Each side of a robot's elbow turns on a taper roller bearing, and each bearing needs something to hold its outer ring, set the preload and keep dirt out.
- The ring sits in a 54.97 mm bore. Its back lies 3 mm below the housing's machined face, and a 0.5 mm shim ring, 54.8 x 45, lies on it. The shim is picked at assembly.
- The shaft ends level with the ring's back and turns against the housing, so it must not be touched.
- The housing has four M5 threads on a circle of 78.
- Outward thrust reaches about 7 kN when the elbow's drive pulls at its peak.
- Spatter and coolant mist outside. Nothing on it may snag.
- Two per robot, 2,000 a year.

One round part can press the bearing, close the bore and centre itself, so I turn it from 6061-T6 bar, spigot first.

The spigot is 54.92 mm, 0.05 under the bore, and 2.5 mm long. With the 0.5 mm shim it reaches the bearing ring just as the flange meets the housing. The preload then depends on the shim and not on how hard the screws are pulled. The spigot is hollowed to 48 mm, so it presses only on the ring and leaves 3 mm of air over the shaft's end. Its 1 mm chamfers leave a flat rim from 50 to 52.92 mm, 236 mm². On that rim 7 kN is 30 MPa, and 6061-T6 yields at 240 or more.

The flange is 100 mm across and 11 thick. This sinks the M5 heads by 5 mm and leaves 6 mm under them. The outside is closed, with chamfered edges.

CAD program (OpenSCAD, mm):

```openscad
// Elbow cap. Its spigot preloads the elbow's taper roller bearing.
// z counts outward from the middle of the elbow: the housing's machined face lies at 76, the back of the bearing ring at 73.

$fn = 192;
eps = 0.01;

EDGE = 1; // lead-in on turned edges
SEAT = 0.01; // step of the bearing seats: a bore is one to three of these under its ring
SLIP = 0.05; // a pilot under its recess
SHIM = 0.5; // picked at assembly for the taper roller bearing's preload
CLEAR = 5.5;
COUNTERBORE = 10;
BEARING = [30, 55, 17]; // bore, outside, width
ELBOW_HALF = 76;
ELBOW_CAP_D = 100;
ELBOW_CAP_HEIGHT = 11;
ELBOW_CAP_SCREWS = 78;
PIVOT_COLLAR = 56;

// The bore into which the bearing's outer ring is pressed.
seat_d = BEARING[1] - 3 * SEAT;

start = PIVOT_COLLAR + BEARING[2] + SHIM;
top = ELBOW_HALF + ELBOW_CAP_HEIGHT;
spigot_r = (seat_d - SLIP) / 2;
recess_r = 48 / 2;
cap_r = ELBOW_CAP_D / 2;

module holes(diameter, start, end) {
    for (k = [0:3])
        rotate([0, 0, 45 + 90 * k])
            translate([ELBOW_CAP_SCREWS / 2, 0, start])
                cylinder(d = diameter, h = end - start);
}

module body() {
    rotate_extrude()
        polygon([
            // spigot
            [recess_r + EDGE, start],
            [spigot_r - EDGE, start],
            [spigot_r, start + EDGE],
            [spigot_r, ELBOW_HALF],
            // flange
            [cap_r - EDGE, ELBOW_HALF],
            [cap_r, ELBOW_HALF + EDGE],
            [cap_r, top - EDGE],
            [cap_r - EDGE, top],
            [0, top],
            // recess
            [0, ELBOW_HALF],
            [recess_r, ELBOW_HALF],
            [recess_r, start + EDGE]
        ]);
}

difference() {
    body();
    holes(CLEAR, ELBOW_HALF - eps, top + eps);
    holes(COUNTERBORE, top - 5, top + eps);
}
```
